- Two of these stand behind the cab of a paver laying machine and carry the rear pivots of its lifting boom.
- Datum: height above ground, on the post's own upright centre line.
- Foot: meets a 60 mm square tube that rises from the front at 38° from vertical. The centre lines cross at 735 mm.
- Inner face: cross beams, 60 mm square, end here at 815 and 1,840 mm.
- Top: an 8 mm cap lies at 1,882 mm. The boom's pivot is at 1,935 mm.
- Load at the pivot: 5 kN upward while lifting, and 1.3 kN forward or back in an emergency stop.
- The outer face stops an opened door at 1,650 mm.
- Open to rain and dust. 300 a year.

The upward pull is harmless; the emergency stop governs. 1.3 kN at 1.2 m above the foot bends the post with 1.56 kN m. A square tube of 60 × 60 × 4 in S355 has a section modulus of about 15,000 mm³, which gives 104 MPa. The pull adds about 6 MPa.

Square tube gives flat faces for the cross beams and for the door's stop, and it matches the 60 mm tube at the foot.

That joint is a plain mitre. Each tube is cut at half of the 38°, so both cut faces have the same outline and the weld runs all round. The top is cut square for the cap. The centre line measures 1,147 mm, and the saw is the only tool the part needs.

CAD program (build123d, mm):

```python
"""Boom post, lying along X. Its origin is where the centre lines cross at the foot, 735 mm above ground; on the machine X points up and Y to the front."""

import math
from collections import namedtuple
from build123d import *

FRAME_TUBE = (60, 60, 4)
WEB_T = 8
LUG_REACH = 45
SILL_X = 600
FLOOR_Z = 495
HALF_TUBE = FRAME_TUBE[0] / 2
BEAM_Z = FLOOR_Z - HALF_TUBE
KNEE_Y = 880
POST_Y = 1090
POST_FOOT_Z = 735
BOOM_Z = 1935
X, Y, Z = Vector(1, 0, 0), Vector(0, 1, 0), Vector(0, 0, 1)


def at(point, z=Z, x=None):
    """A place with its own z, and x as near to the given way as that allows."""
    z = Vector(z).normalized()
    x = Vector(x or (Y if abs(z.X) > 0.9 else X))
    return Location(Plane(point, x - z * x.dot(z), z))


def spot(place, *point):
    return (place * Pos(*point)).position


def way(place, direction):
    return spot(place, *direction) - place.position


Member = namedtuple("Member", "section long start end place")


def member(section, a, b, up=Z, start=None, end=None):
    """A sawn length from a to b. start and end are the normals of its cuts, if these aren't square."""
    along = (Vector(b) - Vector(a)).normalized()
    place = at(a, Vector(up) - along * along.dot(Vector(up)), along)
    cuts = [way(place.inverse(), Vector(n or along).normalized()) for n in (start, end)]
    return Member(section, (Vector(b) - Vector(a)).length, *(n * math.copysign(1, n.X) for n in cuts), place)


def section(stock, plane=Plane.YZ):
    w, h, wall = stock
    with BuildSketch(plane) as sketch:
        if h is None:
            Circle(w / 2)
            if wall:
                Circle(w / 2 - wall, mode=Mode.SUBTRACT)
        elif wall:
            RectangleRounded(w, h, 1.5 * wall)
            RectangleRounded(w - 2 * wall, h - 2 * wall, 0.5 * wall, mode=Mode.SUBTRACT)
        else:
            Rectangle(w, h)
    return sketch.sketch


def sawn(m):
    """A length of stock along X with both its cuts."""
    spare = 3 * m.section[0]
    extrude(section(m.section, Plane.YZ.offset(-spare)), m.long + 2 * spare, dir=X)
    split(bisect_by=Plane((0, 0, 0), z_dir=m.start), keep=Keep.TOP)
    split(bisect_by=Plane((m.long, 0, 0), z_dir=m.end), keep=Keep.BOTTOM)


RISER_WAY = Vector(0, POST_Y - KNEE_Y, POST_FOOT_Z - BEAM_Z).normalized()
POST = member(FRAME_TUBE, (SILL_X, POST_Y, POST_FOOT_Z), (SILL_X, POST_Y, BOOM_Z - LUG_REACH - WEB_T), X, Z + RISER_WAY)

with BuildPart() as post:
    sawn(POST)

result = post.part
```
